Halfway along a robot's forearm, two parallel bars need a brace between them, so that the thinner one can't bow. As the arm moves, the bars shift lengthwise against each other and the brace swings through about 120 degrees.

Each bar has a brass journal, 5.96 mm in diameter. In the arm's plane the second journal stands 66 mm behind and 71 mm below the first, and that offset never changes in length. Each journal is 3.2 mm long between a 9 mm collar and a 9 mm washer. In use the brace carries only a newton or so, but allow for someone grabbing the bar, say 50 N. Dry running, indoors, a few slow swings a minute. Quantity: one a year.

The only dimension that really matters is the distance between the eyes: √(66² + 71²) = 96.94 mm. If it were off, the bars would bind. So the outline is laser-cut from 6061 sheet and both eyes are reamed to 6 mm, which gives 0.04 mm of running clearance. A reamer follows the hole it is given, and a laser can put that 0.1 mm out, while the play in the two eyes forgives only 0.02 + 0.02 = 0.04 mm. The eyes are therefore left out of the laser's work, and drilled and reamed in one clamping on a mill, 96.94 ± 0.03 mm apart.

The sheet is 3 mm thick, leaving 0.2 mm of side play on the journals. Aluminium on brass runs dry well enough at this speed and load.

At 16 mm wide with round ends, the link leaves 5 mm of metal round each eye and covers the collars and washers fully. A 50 N pull gives 50 / (10 x 3) = 1.7 MPa beside an eye. The load alone would allow a much narrower link.

CAD program (FreeCAD, mm):

```python
"""Cross link."""

import FreeCAD as App
import Part
from FreeCAD import Vector

FORE_OFFSET = Vector(66, -71, 0)
CROSS_W = 16
CROSS_T = 3
LINK_BORE = 6

span = FORE_OFFSET.Length
radius = CROSS_W / 2


def rounded_outline(length, radius):
    """The outline round two circles of the same radius, given counter-clockwise."""
    edges = [
        Part.LineSegment(Vector(0, -radius, 0), Vector(length, -radius, 0)).toShape(),
        Part.Arc(Vector(length, -radius, 0), Vector(length + radius, 0, 0), Vector(length, radius, 0)).toShape(),
        Part.LineSegment(Vector(length, radius, 0), Vector(0, radius, 0)).toShape(),
        Part.Arc(Vector(0, radius, 0), Vector(-radius, 0, 0), Vector(0, -radius, 0)).toShape(),
    ]
    return Part.Face(Part.Wire(edges))


link = rounded_outline(span, radius).extrude(Vector(0, 0, CROSS_T))
for x in (0, span):
    link = link.cut(Part.makeCylinder(LINK_BORE / 2, CROSS_T + 2, Vector(x, 0, -1)))

result = link
Part.show(result)
```
